Please design the shaft for a drone's rotor motor. All depths run down from the top face of the motor's bell.

The bell has a 12 mm bore, 7 mm deep, for a press fit. Below it come a 1 mm shim, a 6001 bearing from 8 to 16 mm, a spacer, and a second 6001 from 43 to 51 mm; all have 12 mm bores. An M5 x 12 screw with a washer 2 mm thick closes the stack from below and must always clamp the bearing, never the shaft's end.

The rotor hub lies on the bell and has an 18 mm bore, which the shaft must centre. Lift pulls the bell upward with up to 245 N, and the press fit alone must not hold it. Torque goes from bell to hub and bypasses the shaft. It turns at 3,600 rpm, in wet air. We make 1,600 a year.

The shaft is turned from 420 stainless steel, which stands the wet air, and ground to 12 mm where the bearings sit.

A head 18 mm across and 3 mm high rests on the bell. It holds the bell down, so lift doesn't depend on the press fit: 245 N over its 141 mm² is under 2 MPa. The same head, made 0.03 mm under 18 mm, centres the hub, so one piece sets both axes.

Below the head the shaft is 50.2 mm long and ends 0.8 mm short of the lower bearing's face. The washer therefore always meets the bearing's inner ring first. The screw still reaches 9.2 mm into the shaft, and the M5 thread is cut 12 mm deep so that it can't bottom.

The part in CadQuery (millimetres):

```python
"""Motor shaft. z points up, and the bell's top face lies at z = 57: a depth below that face is 57 - z."""

import cadquery as cq

BEARING_BORE = 12
BEARING_Z = (6, 41)
BELL_Z = (43.5, 50, 51.6, 52.5, 57)
SHAFT_HEAD = (18, 3)
SHAFT_SHORT = 0.8  # the shaft ends inside the lower bearing, so that its washer always clamps the inner rings
SHAFT_Z = (BEARING_Z[0] + SHAFT_SHORT, BELL_Z[-1])
SHAFT_TAP = 12


def shaft_profile():
    (z0, z1), r, (head, high) = SHAFT_Z, BEARING_BORE / 2, SHAFT_HEAD
    return [(r - 0.5, z0), (r, z0 + 0.5), (r, z1), (head / 2 - 0.015, z1), (head / 2 - 0.015, z1 + high - 0.5), (head / 2 - 0.515, z1 + high)]


profile = shaft_profile()
bottom = cq.Workplane("XY", origin=(0, 0, SHAFT_Z[0]))
shaft = (
    cq.Workplane("XZ")
    .polyline([(0, profile[0][1]), *profile, (0, profile[-1][1])])
    .close()
    .revolve(360, (0, 0), (0, 1))
    .cut(bottom.circle(5 / 2).extrude(SHAFT_TAP))
    .cut(bottom.circle(4.2 / 2).extrude(SHAFT_TAP + 4))
)

result = shaft
```
